Behind the stop button of an inspection robot, a small latching switch needs a firm seat. People in a hurry will strike that button.

- Two upright plates, 34.4 mm apart, hold the part. Each has two 3.4 mm holes, 9.5 mm above and below the button's axis.
- Switch: 12 × 12 mm and 7.5 mm deep. Its front must stand 4.5 mm ahead of the line of holes, toward the button. Its lead leaves upward.
- The button's cap has a ring, 23 mm inside and 27 mm outside. When struck off centre, the ring should land on this part and not on the switch.
- A gearbox stands 6.3 mm behind the line of holes.
- Take a blow as 150 N in the middle.
- 100 a year.

The part is a bridge between the plates: a block 34.4 × 28 × 9 mm. The height of 28 mm gives the cap's 27 mm ring something to land on. With 4.5 mm each side of the hole line, the front is flush with the switch and the back stays 1.8 mm clear of the gearbox.

The switch sits in a pocket 12.5 mm square and 7.5 mm deep, with a 1.5 mm floor that takes the push. Glue fills the 0.25 mm of play on each side and keeps the switch in. A 7 mm slot leads up from it for the lead.

At the middle only the strip under the pocket is full thickness, 7.75 × 9 mm. There 150 N over 34.4 mm gives 1.29 N m and 12 MPa, which PA12 stands.

Four blind holes of 2.3 mm take tapping screws through the plates. They run in above and below the pocket. At this volume powder printing makes pocket, slot and side holes at once.

The part in FreeCAD (millimetres):

```python
"""Switch bracket. Between the two upright plates (the carriers); z points at the button, y up."""

import FreeCAD as App
import Part
from FreeCAD import Vector

PLAY = 0.25
CARRIER_Y = 17.2
BRACKET_T = 9
BRACKET_H = 28
BRACKET_SCREWS = 19
SWITCH_W = 12
SWITCH_L = 7.5

part = Part.makeBox(2 * CARRIER_Y, BRACKET_H, BRACKET_T, Vector(-CARRIER_Y, -BRACKET_H / 2, -BRACKET_T / 2))
part = part.makeChamfer(0.5, [e for e in part.Edges if abs(e.Length - BRACKET_H) < 1e-6])

pocket_w = SWITCH_W + 2 * PLAY
pocket_z = BRACKET_T / 2 - SWITCH_L
pocket = Part.makeBox(pocket_w, pocket_w, SWITCH_L, Vector(-pocket_w / 2, -pocket_w / 2, pocket_z))
slot = Part.makeBox(7, BRACKET_H, SWITCH_L, Vector(-7 / 2, 0, pocket_z))
part = part.cut(pocket.fuse(slot))

for s in (-1, 1):
    for k in (-1, 1):
        hole = Part.makeCylinder(1.15, 8.5, Vector(s * CARRIER_Y, k * BRACKET_SCREWS / 2, 0), Vector(-s, 0, 0))
        part = part.cut(hole)

result = part.removeSplitter()
Part.show(result)
```
